A fixed ball screw in a hoist has a 25 mm shoulder, from which a 20 mm journal runs through an aluminium plate whose face is 17.5 mm away. An M16 nut behind the plate clamps the screw, and whatever lies between shoulder and plate takes that clamping force. In the same gap a 6005 bearing turns round the screw: its inner ring, 25 mm bore and 12 mm wide, starts 1.5 mm from the shoulder and must be free to shift 1.5 mm either way. It carries 1.5 kN. We build 300 hoists a year with one of these each.

The piece is a clamped distance ring and a bearing journal at once. Its length is the full 17.5 mm, so the nut pulls shoulder, ring and plate solid.

The journal measures 24.99 mm, a sliding fit in the bearing, because the ring has to float. It is 15 mm long: the bearing's 12 mm plus 1.5 mm at each side.

The last 2.5 mm widen to a 30 mm collar. This stops the bearing before it reaches the plate, and it spreads the nut's force. After the chamfers, the collar bears on a little over 300 mm² of aluminium, where a plain 25 mm ring would have little over 100.

I turn it from C45 bar. Journal and 20.03 mm bore come from one chucking, since any runout between them would offset the bearing from the screw.

The model, in build123d:

```python
"""Bearing spacer."""

from math import radians, sin, tan
from build123d import *

LEAD_IN = 0.5
BEARINGS = {6003: (17, 35, 10), 6004: (20, 42, 12), 6005: (25, 47, 12), 6204: (20, 47, 14), 6804: (20, 32, 7)}
TAIL_X = 146
TAIL_T = 18
TAIL_SHOULDER, BEARING_FLOAT = TAIL_T - BEARINGS[6005][2], 1.5  # the inner ring may shift so far to each side
PLATE_X = 168


def rounded_wire(corners, radii):
    edges, ends = [], []
    for before, corner, after, r in zip([corners[-1], *corners], corners, [*corners[1:], corners[0]], radii):
        a, b = (before - corner).normalized(), (after - corner).normalized()
        half = radians(a.get_angle(b)) / 2
        ends.append((corner + a * (r / tan(half)), corner + (a + b).normalized() * (r / sin(half) - r) if r else None, corner + b * (r / tan(half))))
    for (start, crown, end), following in zip(ends, [*ends[1:], ends[0]]):
        if crown is not None:
            edges.append(Edge.make_three_point_arc(start, crown, end))
        if (following[0] - end).length > 1e-6:
            edges.append(Edge.make_line(end, following[0]))
    return Wire(edges)


def outline(points, radius=0, less=()):
    """A face through corners (x, y) or (x, y, radius), less some other faces."""
    face = Face(rounded_wire([Vector(p[:2]) for p in points], [p[2] if len(p) > 2 else radius for p in points]))
    face = face if face.normal_at().Z > 0 else -face
    return face.cut(*less).faces()[0] if less else face


def spun(outside, inside=None, mode=Mode.ADD):
    """Revolves about Z. Both profiles rise, as (diameter, z) or (diameter, z, corner radius)."""
    inside = inside or [(0, outside[0][1]), (0, outside[-1][1])]
    revolve(Plane.XZ * outline([(p[0] / 2, *p[1:]) for p in [*outside, *reversed(inside)]]), Axis.Z, mode=mode)


def stepped(z, *steps, edge=LEAD_IN):
    """A profile from z through steps of (diameter, up to), chamfered at both ends; a bore has a negative edge."""
    points = []
    for d, to in steps:
        points += [(d, z), (d, to)]
        z = to
    (d0, z0), (d1, z1) = points[0], points[-1]
    return [(d0 - 2 * edge, z0), (d0, z0 + abs(edge)), *points[1:-1], (d1, z1 - abs(edge)), (d1 - 2 * edge, z1)] if edge else points


def bored(z, *steps):
    return stepped(z, *steps, edge=-LEAD_IN)


SPACER_X, SPACER_JOURNAL = TAIL_X + TAIL_SHOULDER - BEARING_FLOAT, BEARINGS[6005][2] + 2 * BEARING_FLOAT
SPACER_LONG = PLATE_X - SPACER_X
SPACER_OUT, SPACER_IN = stepped(0, (BEARINGS[6005][0] - 0.01, SPACER_JOURNAL), (30, SPACER_LONG), edge=0.3), bored(0, (20.03, SPACER_LONG))
outside = SPACER_OUT
inside = SPACER_IN

with BuildPart() as round_piece:
    spun(outside, inside)

result = round_piece.part
```
